Take the core's rear face as zero, with heights measured away from the core. This part insulates the rear half of a fan motor's core from its coils and ties the stator to its driver board. We need 100,000 a year.

The core is 6 mm high on an 8.5 mm tube. Its four teeth, at 0, 90, 180 and 270°, are 2.6 wide between a yoke of radius 5.5 and shoes that start at 8.1. The slot openings are 1.6 wide, and a winding needle needs 1.2 of that. On each tooth a peg, 1.02 across and 0.2 high, stands out at radius 6.8. A second insulator covers the front half.

The coils build up 1.7 mm. A magnet turns outside at radius 9.4. The board's near face is at 4.7, and the stator must stand on it. Three 0.6 mm pins, 5.5 long, reach from 0.5 to 6.0 at radius 6.4, at 45, 135 and 225°. The coils may reach 98 °C. Flammability is V-0.

Thin walls down into the slots call for a plastic that flows well, and the pins for one that gives a little: PA6 V0, injection moulded. It bears about 100 °C for good, so the coils leave little margin.

Skirts 0.5 mm thick line the slots to 2.9 mm, just short of the core's middle, with 0.05 of play. They leave an opening of 1.2 for the needle and cover the shoes' sharp tips.

On the face, a 0.8 mm floor lies under the coils. Walls 2.5 high hold the turns in on both sides; the outer one ends at radius 8.8, 0.6 clear of the magnet. A collar round the tube reaches 4.7 and stands on the board.

The pins go into 1.6 mm posts with holes of 0.5, so they are 0.1 tight. That strains the posts, and the first parts need a look for cracks. Four pits take the core's pegs. Turned over, the core would seat flat here too, but its pegs would then hold the front insulator, which has no pits, 0.2 mm off the core.

CAD program (FreeCAD, mm):

```python
"""Rear insulator. Half a bobbin: z = 0 lies on the stack, and the skirts reach up to its middle; the brief's heights run down, toward -z.
DRIVER_Z, TERMINAL_Z and STACK_Z count from the fan's outlet face, toward the stack.
The rear one stands on the board, carries the terminal pins, and takes the stack's pegs; the front one has no pits, so that the stack fits one way up."""

import math
import FreeCAD as App
import Part
from FreeCAD import Vector

FAN = 40
TUBE_D = 8.5
DRIVER_T = 0.8
DRIVER_Z = 5.5
TERMINAL_D, TERMINAL_GRIP, TERMINAL_L, TERMINAL_R, TERMINAL_Z = 0.6, 0.1, 5.5, 6.4, DRIVER_Z - 0.5  # the pins set the board's Hall sensor to the poles
TERMINAL_ANGLES = (135, 45, 225)  # common return, first pair, second pair
LAM_T, LAMS, STACK_Z = 0.5, 12, 11
STACK_H = LAMS * LAM_T
YOKE_R = 5.5
TOOTH_W = 2.6
SHOE_R = 8.1
SLOT_W = 1.6
DIMPLE_D = 1
DIMPLE_H = 0.2
DIMPLE_R = 6.8
INS_T, INS_R, INS_COLLAR_R, POST_D, SLIP_BORE = 0.8, 8.8, 5.2, 1.6, TUBE_D + 0.2
SKIRT_T, SKIRT_PLAY, SKIRT_L, MOUTH_W = 0.5, 0.05, STACK_H / 2 - 0.1, SLOT_W - 0.4  # the skirts line the slots and overhang the shoes' tips
LINING = SKIRT_T + SKIRT_PLAY
COIL_BUILD = 1.7


def polar(r, angle, z=0):
    return Vector(r * math.cos(math.radians(angle)), r * math.sin(math.radians(angle)), z)


def slots(lining, bottom, top):
    """The four winding slots, inside a lining so thick."""
    tooth = TOOTH_W + 2 * lining
    base = Vector(0, 0, bottom)
    ring = Part.makeCylinder(SHOE_R - lining, top - bottom, base).cut(
        Part.makeCylinder(YOKE_R + lining, top - bottom, base)
    )
    shape = ring.cut(Part.makeBox(FAN, tooth, FAN, Vector(-FAN / 2, -tooth / 2, -FAN / 2)))
    shape = shape.cut(Part.makeBox(tooth, FAN, FAN, Vector(-tooth / 2, -FAN / 2, -FAN / 2)))
    upright = [e for e in shape.Edges if abs(e.tangentAt(e.FirstParameter).z) > 0.99]
    return shape.makeFillet(0.25, upright)


bore, collar, wall = SLIP_BORE / 2, STACK_Z - DRIVER_Z - DRIVER_T, INS_T + COIL_BUILD
inner, outer = YOKE_R + LINING - 0.05, SHOE_R - LINING + 0.05
section = [(bore, 0), (INS_R, 0), (INS_R, -wall), (outer, -wall), (outer, -INS_T),
           (inner, -INS_T), (inner, -wall), (INS_COLLAR_R + 0.1, -wall), (INS_COLLAR_R, -collar), (bore + 0.05, -collar)]

mouth = Part.makeBox(
    SHOE_R - YOKE_R, MOUTH_W, 2 * STACK_H,
    Vector(SHOE_R - (SHOE_R - YOKE_R) / 2, -MOUTH_W / 2, -STACK_H),
)
mouths = [mouth.rotated(Vector(0, 0, 0), Vector(0, 0, 1), angle) for angle in (45, 135, 225, 315)]
posts = [Part.makeCylinder(POST_D / 2, wall, polar(TERMINAL_R, angle, -wall)) for angle in TERMINAL_ANGLES]
pins = [
    Part.makeCylinder((TERMINAL_D - TERMINAL_GRIP) / 2, TERMINAL_L, polar(TERMINAL_R, angle, TERMINAL_Z - STACK_Z))
    for angle in TERMINAL_ANGLES
]
dimples = [
    Part.makeCylinder((DIMPLE_D + 0.2) / 2, DIMPLE_H + 0.1, polar(DIMPLE_R, angle, -DIMPLE_H - 0.1))
    for angle in (0, 90, 180, 270)
]

profile = Part.Face(Part.makePolygon([Vector(x, 0, z) for x, z in section + section[:1]]))
result = profile.revolve(Vector(0, 0, 0), Vector(0, 0, 1), 360)
result = result.fuse(slots(SKIRT_PLAY, 0, SKIRT_L)).removeSplitter()
result = result.cut(slots(LINING, -STACK_H, STACK_H))
result = result.cut(mouths)
result = result.fuse(posts).removeSplitter()
result = result.cut(pins)
result = result.cut(dimples).removeSplitter()

Part.show(result)
```
